- Hollow shaft that turns a bevel pinion in a robot's wrist; a second shaft runs inside it.
- Datum: its rear end, mm.
- Rear: takes the forearm shaft's spline, module 1, 28 teeth, 24 long.
- Bearings outside: 40 x 62 x 12 from 34 to 46, which holds the tube endways, and 30 x 55 x 13 from 181 to 194.
- Bevel pinion: bore 29.97, pressed on from the front against the second bearing, with a 5 mm wide key.
- Inner shaft: 15 diameter, in two drawn-cup needle bearings, 21 outside and 12 long, from 76 to 88 and from 202 to 214. It enters from the rear, and its rear end is 24 across, from 38 to 72.
- A 28 mm thrust washer, 1 thick, bears on the front end, at 214.9. Ahead of it lie a 2 mm needle cage and, at 218, the back of the inner shaft's own bevel pinion, with 0.1 of end play.
- 47 Nm at peak, about 2,600 rpm, in oil.
- 800 a year.

Torque is small for these diameters, so the bearings and the inner shaft settle the shape. The tube is turned from quenched and tempered 42CrMo4 and ground on its seats. The needle bearings bring their own hard cups, so the bore needn't be hardened.

The rear is 46 mm across, which gives the first bearing a shoulder and leaves 7.5 mm round the spline's chip groove. A circlip groove at 46 locks that bearing. The middle is 36 mm, a shoulder for the second one. Inside, the rear 72 mm are bored to 26 to take the inner shaft's thick end, and the rest to 21 for the needle cups.

At the bevel pinion the wall is 4.5 mm. A normal key seat, 3 deep, would leave 1.5, so I use a low key with a seat of 1.9, which leaves 2.6. Taken on the 26.2 mm circle under that seat, 47 Nm give 23 MPa. The press fit of 0.04 mm carries the torque, and the key only secures the pinion. But it also narrows the bore under the pinion by about 0.018 mm, more than the 0.016 mm of clearance that the front needle bearing has at its tightest. So I have the bore finished 0.018 mm wider from 194 to the front end than at the rear cup, and the pinion closes it to the same size.

The part in CadQuery (millimetres):

```python
"""Wrist tube."""

import math
import cadquery as cq

EDGE = 0.5  # chamfer on turned corners
PRESSURE_ANGLE = 20
END_PLAY = 0.1
SEAT = 0.012
LOW_KEY, LOW_KEY_DEPTH = (5, 3, 12), (1.9, 1.2)  # DIN 6885-3, for hollow shafts; it only secures a hub whose press fit holds three times the peak torque
module, teeth, spline_length = 1, 28, 24
SPLINE_PLAY = 0.04
CHIP_ROOM = 5
THRUST_NEEDLE = 2
THRUST_RACE = 1


def polar(r, angle):
    return r * math.cos(math.radians(angle)), r * math.sin(math.radians(angle))


def half_tooth(r):
    """Half the angle of an involute tooth at this radius."""
    pitch, angle = module * teeth / 2, math.radians(PRESSURE_ANGLE)
    lean = math.acos(min(pitch * math.cos(angle) / r, 1))
    return math.degrees((math.pi * module / 2 + SPLINE_PLAY) / 2 / pitch + math.tan(angle) - angle - math.tan(lean) + lean)


def socket_corners():
    """The section of a splined socket, which is shaped: the narrower bore ahead lets no broach through."""
    flank = [(r, half_tooth(r)) for r in (module * (teeth / 2 + rise) for rise in (-1.1, -0.3, 0.45, 1.2))]
    return [polar(r, 360 * k / teeth + side * a) for k in range(teeth) for side in (-1, 1) for r, a in flank[::-side]]


tip_d = module * (teeth + 2)
socket_d = module * (teeth - 2)
THRUST_ROOM = THRUST_NEEDLE + THRUST_RACE + END_PLAY  # between the tube's mouth and the inner shaft's bevel pinion
PINION_GRIP = 0.018  # the pressed-on bevel pinion narrows the bore by so much, so it is finished that much wider there
length = 218 - THRUST_ROOM

seat_r, end_r = (40 + SEAT) / 2, (30 + SEAT) / 2
socket_r, pinion_r = socket_d / 2, (21 + PINION_GRIP) / 2
socket_end = 72 + END_PLAY

outside = [
    (23 - EDGE, 0), (23, EDGE), (23, 34 - EDGE), (23 - EDGE, 34),
    (seat_r, 34), (seat_r, 51 - EDGE), (seat_r - EDGE, 51),
    (18, 51), (18, 181 - EDGE), (18 - EDGE, 181),
    (end_r, 181), (end_r, length - EDGE), (end_r - EDGE, length),
]
inside = [
    (socket_r + EDGE, 0), (socket_r, EDGE), (socket_r, socket_end),
    (10.5 + EDGE, socket_end), (10.5, socket_end + EDGE), (10.5, 194),
    (pinion_r, 194), (pinion_r, length - EDGE), (pinion_r + EDGE, length),
]
body = cq.Workplane("XZ").polyline(outside + inside[::-1]).close().revolve(360, (0, 0, 0), (0, 1, 0))

# a circlip's groove
groove = cq.Workplane("XY", origin=(0, 0, 46)).circle(57.5 / 2).circle(37.5 / 2).extrude(1.85)
body = body.cut(groove)

chip_room = cq.Workplane("XY", origin=(0, 0, spline_length)).circle((tip_d + 1) / 2).extrude(CHIP_ROOM)
body = body.cut(chip_room)

# The seat of a key on the +x side of a shaft.
keyseat = (
    cq.Workplane("YZ", origin=(15 - LOW_KEY_DEPTH[0], 0, 204))
    .slot2D(LOW_KEY[2], LOW_KEY[0], 90)
    .extrude(LOW_KEY_DEPTH[0] + 2)
)
body = body.cut(keyseat)

socket = cq.Workplane("XY").polyline(socket_corners()).close().extrude(spline_length)
result = body.cut(socket)
```
